- Turns the cross shaft that makes a humanoid robot's chest bow. Travel is -7 to 16°.
- Datum: the middle of the wheel, on its axis.
- Steel worm: module 2.5, single start, right-hand, pitch diameter 25, axis 42.5 away. Its thread is thinned to 2.8 mm at the pitch line (standard: 3.9), which makes room for wheel teeth 0.6 mm thicker than standard and for 0.5 mm of play. Wheel torque 12 N m for hours, 18 at peak.
- Two 6805 bearings (25 × 37 × 7; inner ring 28.8 outside) with their inward faces at ±22. The housing's lids end at ±32, each with a 33 mm hole.
- The shaft is a bought aluminium hexagon bar, 14 across flats. It slides in from the side when everything else is in place, and must then turn with the wheel without play.
- The next parts on the shaft begin at ±73.
- The shaft must come out again for repair.
- Two a year; greased, indoors.

A hexagon bar has to slide through a printed bore, yet end up without play. A close bore would jam, and adhesive would rule out repair. So I print the bore 14.2 mm across flats and clamp it afterwards.

Both journals run on through the lids to ±50. Three slits of 1.2 mm, 20 mm deep, split each end into jaws. A bought 25 mm clamp collar then closes them on the bar. The slits stop 1 mm short of the bearing, which keeps a whole round under its ring. The wall at the hexagon's corners is still 4.3 mm.

The journals are 24.96 mm, dressed by hand. Shoulders of 28.5 mm locate the inner rings without touching the outer ones.

The 24 teeth are 16 mm wide. They curve round the worm so that three share the peak force of 18 / 0.03 = 600 N. Sintered PA12 suits both the greased steel worm and jaws that must flex.

The part in FreeCAD (millimetres):

```python
"""Bow wheel."""

import math
import FreeCAD as App
import Part
from FreeCAD import Vector

O = Vector(0, 0, 0)
X, Y, Z = Vector(1, 0, 0), Vector(0, 1, 0), Vector(0, 0, 1)
BOTH = (-1, 1)


def sin(degrees):
    return math.sin(math.radians(degrees))


def cos(degrees):
    return math.cos(math.radians(degrees))


def ring_of(radius, count, start=0):
    return [(radius * cos(start + 360 * k / count), radius * sin(start + 360 * k / count)) for k in range(count)]


LEAD_IN = 0.5  # chamfer of seats and spigots
SLIDE = 0.1  # room on each side of the hexagon bar in its bore
CLOSE = 0.04  # the journals are dressed by hand to so much under their bearings' bore
BEARINGS = {"6805": (25, 37, 7, 28.8)}  # bore, outside, width, inner ring
WORM_M = 2.5
WHEEL_TEETH = 24
WHEEL_W = 16
WHEEL_TIP = 66
GASH_D, GASH_TILT = 44, 6.5  # each gap follows a round that is wider than the worm, so that three teeth bear, and in their middle
TOOTH_GAIN = 0.6  # the wheel's teeth are the weaker: they are thickened, and the thread is thinned to match
BOX_HALF = 20
LID_T = 12
LID_LIP = 3
JOURNAL, RACE = 25 - CLOSE, 28.5  # in a 6805, and the shoulder for its inner ring
BEARING_FAR = BOX_HALF + LID_T - LID_LIP  # outer face of each bearing
BOW_HEX = 14
BOW_BORE = BOW_HEX + 2 * SLIDE  # across the flats of the prints that it slides through; the collars take this room up
COLLET = 20
COLLET_SLIT = 1.2
BOW_JOURNAL = 50


def turned(profile):
    """Revolves (radius, y) corners about the y axis."""
    points = [Vector(r, y, 0) for r, y in profile]
    return Part.Face(Part.makePolygon(points + points[:1])).revolve(O, Y, 360)


def seat(d, mouth, floor):
    """A bore with a lead-in at its mouth."""
    lead = math.copysign(LEAD_IN, floor - mouth)
    return turned([(0, mouth), (d / 2 + LEAD_IN, mouth), (d / 2, mouth + lead), (d / 2, floor), (0, floor)])


def spigot(d, root, tip):
    """A journal with a lead-in at its tip."""
    lead = math.copysign(LEAD_IN, tip - root)
    return turned([(0, root), (d / 2, root), (d / 2, tip - lead), (d / 2 - LEAD_IN, tip), (0, tip)])


def half_gap(module, count, thin, r):
    """Half the angle between two involute teeth of 20 degrees, at a radius; thin is taken off each tooth."""
    pitch = module * count / 2
    base = pitch * cos(20)

    def involute(r):
        return math.degrees(math.sqrt(r * r - base * base) / base - math.acos(base / r))

    return 90 / count + math.degrees(thin / 2 / pitch) + involute(max(r, base)) - involute(pitch)


def worm_wheel():
    """The throated rim for the worm, about y: each gap curves round the worm and leans with its thread."""
    pitch = WORM_M * WHEEL_TEETH / 2
    base, throat, root = pitch * cos(20), pitch + WORM_M, pitch - 1.25 * WORM_M
    top = throat + 0.4

    def flank(r, s):
        a = half_gap(WORM_M, WHEEL_TEETH, -TOOTH_GAIN, r)
        return Vector(r * cos(a), 0, s * r * sin(a))

    section = Part.Face(Part.Wire([
        Part.LineSegment(flank(base, -1), flank(root, -1)).toShape(),
        Part.LineSegment(flank(root, -1), flank(root, 1)).toShape(),
        Part.LineSegment(flank(root, 1), flank(base, 1)).toShape(),
        Part.Arc(flank(base, 1), flank(pitch, 1), flank(top, 1)).toShape(),
        Part.LineSegment(flank(top, 1), flank(top, -1)).toShape(),
        Part.Arc(flank(top, -1), flank(pitch, -1), flank(base, -1)).toShape(),
    ]))
    centre = Vector(pitch + GASH_D / 2, 0, 0)
    gash = section.revolve(centre, Z, 70)
    gash.rotate(centre, Z, -35)
    gash.rotate(O, X, -GASH_TILT)

    wheel = Part.makeCylinder(WHEEL_TIP / 2, WHEEL_W, Vector(0, -WHEEL_W / 2, 0), Y)
    wheel = wheel.cut(Part.makeTorus(pitch + GASH_D / 2, GASH_D / 2 - WORM_M, O, Y))
    return wheel.cut([gash.rotated(O, Y, -360 * k / WHEEL_TEETH) for k in range(WHEEL_TEETH)])


def hexagon(across_flats):
    return ring_of(across_flats / 2 / cos(30), 6)


def collet(s):
    """The cuts for the three jaws that grip the cross shaft, open as it slides in; s: the journal's side."""
    end = s * BOW_JOURNAL
    cuts = [seat(BOW_HEX / cos(30) + 0.4, end, end - s)]
    for turn in (0, 120, 240):
        slit = Part.makeBox(JOURNAL, COLLET, COLLET_SLIT, Vector(0, min(end, end - s * COLLET), -COLLET_SLIT / 2))
        cuts.append(slit.rotated(O, Y, turn))
    return cuts


def make_bow_wheel():
    """Both journals run on through the lids and end in jaws."""
    near = BEARING_FAR - BEARINGS["6805"][2]
    part = worm_wheel().fuse(Part.makeCylinder(RACE / 2, 2 * near, Vector(0, -near, 0), Y))
    for s in BOTH:
        part = part.fuse(spigot(JOURNAL, s * near, s * BOW_JOURNAL))
    part = part.removeSplitter()
    for s in BOTH:
        for tool in collet(s):
            part = part.cut(tool)
    corners = [Vector(x, -BOW_JOURNAL, z) for x, z in hexagon(BOW_BORE)]
    bore = Part.Face(Part.makePolygon(corners + corners[:1])).extrude(Vector(0, 2 * BOW_JOURNAL, 0))
    return part.cut(bore).removeSplitter()


result = make_bow_wheel()
Part.show(result)
```
